Two rod antennas stand on a robot's deck, where sleeves and cables can catch them: each must survive a 20 N pull at its tip. The rod is 13 mm thick and 131 mm long, with an M8 stud 17 mm long at its foot. The stud passes through this holder, a 2 mm rubber washer 30 mm across and the 3 mm deck, then screws into a 10 mm plate below and needs at least 8 mm of thread there. Design the holder, which should steady the rod against sideways pulls and stop it working loose. It is in plain view on a white, black and blue machine. At 120 robots a year, 240 are needed.

A sideways pull of 20 N on 131 mm bends the rod's foot with 2.6 N m, so the holder grips the rod higher up. It is a fork milled from 6061 bar, 24 × 20 mm and 44 mm high, with a 13.2 mm slot for the rod.

The rod leans on a wall some 36 mm above its foot, with 2,620/36 = 73 N. Each wall is 5.4 mm thick and 20 mm wide, which gives about 29 MPa across the lower screw's hole. The 3 mm floor passes the same moment on and is the weaker: up to 2,620/(20 × 3²/6) = 87 MPa beside the wall, where 6061-T6 bears some 240. The slot is open fore and aft, so pulls that way still go to the stud. Under the floor the stud also carries most of a sideways pull's moment, for it alone holds the fork down, on soft rubber: at the plate up to 20 × 139 = 2,780 N mm, or 105 MPa in the 6.47 mm core of M8. Steel or brass bears that; a plastic stud might not, so the antenna needs a metal one.

The floor is 3 mm thick and leaves 17 − 3 − 2 − 3 = 9 mm of stud for the plate below. One M3 screw in each wall, at 6 and 17 mm, presses on the rod to stop it turning. The outer top corners are bevelled 5 mm, and the piece is tumbled and painted.

The model, in CadQuery:

```python
"""Antenna clevis."""

import cadquery as cq

ANTENNA_D = 13
ANTENNA_STUD = 8
CLEVIS_W, CLEVIS_D, CLEVIS_H, CLEVIS_FLOOR, CLEVIS_SCREW_Z, CLEVIS_BEVEL = 24, 20, 44, 3, (17, 6), 5
SIDES = (-1, 1)

clevis = (
    cq.Workplane("XY")
    .box(CLEVIS_W, CLEVIS_D, CLEVIS_H, centered=(True, True, False))
    .edges("|Y and >Z")
    .chamfer(CLEVIS_BEVEL)
    .faces(">Z")
    .workplane(origin=(0, 0, 0))
    .rect(ANTENNA_D + 0.2, CLEVIS_D)
    .cutBlind(CLEVIS_FLOOR - CLEVIS_H)
    .faces("<Z")
    .workplane(origin=(0, 0, 0))
    .hole(ANTENNA_STUD + 0.5, CLEVIS_FLOOR)
)

for s, z in zip(SIDES, CLEVIS_SCREW_Z):  # the one at -X, toward the robot's middle, stands higher
    screw = cq.Workplane("YZ", origin=(s * CLEVIS_W / 2, 0, z)).circle(3 / 2).extrude(-s * CLEVIS_W / 2)
    clevis = clevis.cut(screw)

result = clevis
```
